Design the upper half of a hull clamp that also ties the two sides of an underwater vehicle together at the top. Heights are from the axis of the hull, which is 100 mm in diameter and wrapped in a glued rubber liner 2.2 mm thick when closed. The lower half meets this part at height 0 and has M4 threads at 58.5 mm each side, and the liner pushes the halves apart with about 330 N a screw. The side plates' inner faces stand 125 mm from the middle, with an M4 screw through each at height 46. A float rests at height 52, is arched to 60 mm radius over the hull, and is held by M4 screws 37 mm each side. One lamp cable of 4.6 mm crosses on each side under the float, near 47 mm. A switch holder is screwed to the after face at 74 and 86 mm, height 46, with 3.5 mm screws. The vehicle works in the sea, and 120 of these are built a year.

Clamp and cross member share one plane, so one routed piece of 12 mm rigid PVC does both jobs, and the liner glues to it.

Over the hull the wall is 7 thick. It carries 330 / (7 x 12) = 3.9 MPa of tension. The screws pull 58.5 - 55.7 = 2.8 outside the wall's middle, so bending adds up to 330 x 2.8 / (12 x 7² / 6) = 9.4 MPa. That makes 13 MPa at most, about a quarter of rigid PVC's yield strength of some 50 MPa. The wall stays under the float's arch. From there two arms, 12 x 12 in section, reach the side plates, where M4 threads 14 deep take the rail screws. A radius of 16 blends each arm into the clamp.

The clamp screws sit in wells 8 wide and 14 deep, so their heads lie below the float and a 50 mm screw reaches the lower half. Float screws go into threads 9.5 deep at ±37.

Each cable snaps into an open 4.5 seat in the floor of a notch 2 deep, below the float's underside. Pilot holes for the switch holder are in every piece, which keeps front and rear the same.

The model, in FreeCAD:

```python
"""Hull yoke. Upper half of the hull clamp, and cross member between the top rails.
Origin on the hull's axis, x to port, y up, so AFT points up here. RAIL_Z, ARM_Z and HULL_Z count from the vehicle's feet."""

import math

import FreeCAD as App
import Part
from FreeCAD import Vector

WIDTH = 270
RAIL_Z = 215
SIDE_T = 10
CLAMP_T = 12
INNER = WIDTH / 2 - SIDE_T
SIDES = (1, -1)  # port, starboard
CLEAR = {2: 2.4, 2.2: 2.5, 2.5: 2.9, 3: 3.4, 3.5: 3.9, 4: 4.5, 5: 5.3}
PITCH = {2: 0.4, 2.5: 0.45, 3: 0.5, 4: 0.7}
PILOT = {2.2: 1.7, 3.5: 2.7}
BAR = 12
ARM_Z = RAIL_Z - BAR / 2  # the row of screws in the top rails
HULL_Z = 163
TUBE_D = 100
LINER = 2.2
CLAMP_WALL = 7
SADDLE_HALF = 66
SADDLE_BOLT_X = 58.5
YOKE_FLOAT_X, YOKE_NOTCH, YOKE_WELL = 37, (47, 13, 2), (8, 14)  # notch: x, width, depth; screw well
SEAT_D = 4.5
SEAT_SUNK = 1.4
SEAT_MOUTH = 4.3  # a second bore, centred on the floor, blunts each seat's lips and leads the cable in
YOKE_SEATS = [(s * YOKE_NOTCH[0], RAIL_Z - HULL_Z - YOKE_NOTCH[2] - SEAT_SUNK) for s in SIDES]
YOKE_MOUTHS = [(x, y + SEAT_SUNK) for x, y in YOKE_SEATS]
M4_THREAD, M4_DRILL, FLOAT_THREAD = 14, 17, 9.5  # tapped holes in plastic
HOLDER_X = (74, 86)
UP = Vector(0, 0, 1)
AFT = Vector(0, 1, 0)


def rounded(corners):
    """A face through corners (u, v, radius)."""
    points = [Vector(u, v, 0) for u, v, r in corners]
    bends = []  # start, middle and end of each corner
    for i, (u, v, r) in enumerate(corners):
        p = points[i]
        if not r:
            bends.append((p, None, p))
            continue
        back = (points[i - 1] - p).normalize()
        ahead = (points[(i + 1) % len(points)] - p).normalize()
        half = back.getAngle(ahead) / 2
        reach = r / math.tan(half)
        middle = p + (back + ahead).normalize() * (r / math.sin(half) - r)
        bends.append((p + back * reach, middle, p + ahead * reach))
    edges = []
    for i, (start, middle, end) in enumerate(bends):
        edges.append(Part.LineSegment(bends[i - 1][2], start).toShape())
        if middle:
            edges.append(Part.Arc(start, middle, end).toShape())
    return Part.Face(Part.Wire(edges))


def both_sides(half):
    return half + [(-x, y, r) for x, y, r in reversed(half)]


def bore(body, d, depth, places):
    """Cut a bore into body at each place (point, outward axis)."""
    for point, axis in places:
        body = body.cut(Part.makeCylinder(d / 2, depth, point, axis * -1))
    return body


def through(body, d, centres):
    """Cut a bore through the clamp's thickness at each centre (x, y)."""
    return bore(body, d, CLAMP_T, [(Vector(x, y, CLAMP_T / 2), UP) for x, y in centres])


def tapped(body, m, thread, drill, places):
    body = bore(body, m, thread, places)
    return bore(body, m - PITCH[m], drill, places)


top, arch = RAIL_Z - HULL_Z, TUBE_D / 2 + LINER + CLAMP_WALL
x, width, depth = YOKE_NOTCH
profile = rounded(both_sides([(SADDLE_HALF, 0, 2), (SADDLE_HALF, top - BAR, 16), (INNER, top - BAR, 0), (INNER, top, 0), (x + width / 2, top, 0),
                              (x + width / 2 - depth, top - depth, 4), (x - width / 2 + depth, top - depth, 4), (x - width / 2, top, 0), (30, top, 6), (11, arch, 30)]))
profile.translate(Vector(0, 0, -CLAMP_T / 2))
yoke = profile.extrude(Vector(0, 0, CLAMP_T))
yoke = through(yoke, TUBE_D + 2 * LINER, [(0, 0)])
yoke = through(yoke, PILOT[3.5], [(u, ARM_Z - HULL_Z) for u in HOLDER_X])
yoke = through(yoke, SEAT_D, YOKE_SEATS)
yoke = through(yoke, SEAT_MOUTH, YOKE_MOUTHS)

bolts = [(Vector(s * SADDLE_BOLT_X, top, 0), AFT) for s in SIDES]
yoke = bore(yoke, CLEAR[4], top, bolts)
yoke = bore(yoke, YOKE_WELL[0], YOKE_WELL[1], bolts)
yoke = tapped(yoke, 4, M4_THREAD, M4_DRILL, [(Vector(s * INNER, ARM_Z - HULL_Z, 0), Vector(s, 0, 0)) for s in SIDES])
yoke = tapped(yoke, 4, FLOAT_THREAD, FLOAT_THREAD + 2.5, [(Vector(s * YOKE_FLOAT_X, top, 0), AFT) for s in SIDES])

result = yoke.removeSplitter()
Part.show(result)
```
